- Carries an action camera in front of a gimbal's cross bar. Datum: the hinge pin's axis, which runs left to right; y toward the rear, z up, mm.
- Camera: 135 g with its case. Two fingers, 3 thick and 7.5 in radius, at 3.1 either side of the middle. The case's underside is 10 above the pin, from y −17 to 17.
- Clamp: an M5 thumb screw and an M5 dome nut, 8 across flats, tightened by hand without a spanner.
- Bar: 6 thick, y 58 to 64, top at z 7. It has two M3 threads in its top, 28 apart, at y 61.
- A rating plate covers the bar's front from 3 below its top and stands out 1.
- Load: a 5 g landing, 6.6 N at the camera.
- Outdoors, in rain and sun. 60 a year.

Slots, a nut pocket and a cranked arm in one small piece, 60 times a year, suit powder printing in PA12.

Three fingers, with slots 3.3 wide, take the camera's two. One outer finger carries a 3 mm thicker boss with a hexagon pocket, 8.4 across flats, so the nut cannot turn while the thumb screw is tightened.

The arm is 15.4 wide. Its top stays at z 7.5 until y 25, which clears the case, then rises to make the root 12 deep at the bar. There the landing gives 6.6 x 57 / 370 = 1 MPa, so stiffness is ample. Underneath, the arm slopes up before it reaches the bar and leaves the rating plate free.

The foot is 36 wide and 6 thick, on two M3 screws. A 3 mm heel hooks 6 down behind the bar. It squares the shoe to the bar and helps the screws, which stand in a single row, against the camera's nodding up. In a landing the camera nods down and the heel swings away from the bar, so the screws hold alone. They stand 3 behind the bar's front edge and take 6.6 x 58 / 3 = 128 N, or 64 N each, which is little for M3.

CAD program (build123d, mm):

```python
"""Camera shoe. About the hinge's pin, which lies along x; a hexagon pocket keeps the nut from turning."""

from collections import namedtuple
from build123d import *

ROLL_RISE = 15
PITCH_Z = 183
LINK_T = 6
BACK_Y = 74
FRONT_Y = -58
FRONT_Z = 50
FRONT_H = 20
CAMERA_Y = -115
HINGE_Z = 235
FINGER_T, FINGER_PITCH, FINGER_R = 3, 6.2, 7.5  # action camera finger hinge
SHOE_FLANGE, SHOE_T, SHOE_RIB, SHOE_HEEL, SHOE_SCREWS = 36, 6, 12, 3, 28  # the shoe reaches forward from the bar to the camera
DOWN = (0, 0, -1)
PITCHES = {2: 0.4, 2.5: 0.45, 3: 0.5, 4: 0.7, 5: 0.8}
CLEARANCE = {2: 2.4, 2.5: 2.9, 3: 3.4, 4: 4.5, 5: 5.5}
Drill = namedtuple("Drill", "at way d depth thread sink reamed", defaults=(0, 0, False))


def drill(holes):
    for hole in holes:
        hanging = dict(align=(Align.CENTER, Align.CENTER, Align.MAX), mode=Mode.SUBTRACT)
        with Locations(Plane(hole.at, z_dir=-Vector(hole.way))):
            if hole.thread:
                Cylinder(hole.d / 2, hole.thread, **hanging)
            if hole.depth > hole.thread:
                Cylinder((hole.d - PITCHES[hole.d] if hole.thread else hole.d) / 2, hole.depth, **hanging)
            if hole.sink:
                Cone(hole.d / 2, hole.sink / 2, (hole.sink - hole.d) / 2, **hanging)


def outline(points, radius=0, plane=Plane.XY):
    with BuildSketch(plane) as sketch:
        with BuildLine():
            Polyline(*points, close=True)
        make_face()
        if radius:
            fillet(sketch.vertices(), radius)
    return sketch.sketch


def across(z, way, d, width):
    return Drill(tuple(Vector(0, 0, z) - Vector(way) * width / 2), way, d, width)


BAR_PLACES = [(BACK_Y + LINK_T / 2, ROLL_RISE), (FRONT_Y + LINK_T / 2 + 1, FRONT_Z - 1)]
FRONT_BAR_Y, FRONT_BAR_TOP = BAR_PLACES[1][0], PITCH_Z + BAR_PLACES[1][1] + FRONT_H / 2
SHOE_W = 2 * FINGER_PITCH + FINGER_T

middle, seat = FRONT_BAR_Y - CAMERA_Y, FRONT_BAR_TOP - HINGE_Z
front, back = middle - LINK_T / 2 - 1, middle + LINK_T / 2
heel = back + SHOE_HEEL
arm = [(0, -FINGER_R), (front - 12, -FINGER_R), (front, seat), (heel, seat), (heel, seat + SHOE_T), (front, seat + SHOE_RIB), (25, FINGER_R), (0, FINGER_R)]
foot = [(front, seat), (back, seat), (back, seat - SHOE_T), (heel, seat - SHOE_T), (heel, seat + SHOE_T), (front, seat + SHOE_T)]
with BuildPart() as part:
    with BuildSketch(Plane.YZ):
        Circle(FINGER_R)
        Polygon(*arm, align=None)
    extrude(amount=SHOE_W / 2, both=True)
    extrude(outline(foot, plane=Plane.YZ), SHOE_FLANGE / 2, both=True)
    with BuildSketch(Plane.YZ.offset(SHOE_W / 2)):
        Circle(FINGER_R)
        RegularPolygon(8.4 / 2, 6, major_radius=False, rotation=90, mode=Mode.SUBTRACT)
    extrude(amount=3)
    with Locations((FINGER_PITCH / 2, 0, 0), (-FINGER_PITCH / 2, 0, 0)):
        Box(FINGER_T + 0.3, 2 * FINGER_R + 4, 2 * FINGER_R + 2, mode=Mode.SUBTRACT)
    drill([across(0, (1, 0, 0), CLEARANCE[5], SHOE_W)] + [Drill((k * SHOE_SCREWS / 2, middle, seat + SHOE_T), DOWN, CLEARANCE[3], SHOE_T) for k in (1, -1)])

result = part.part
```
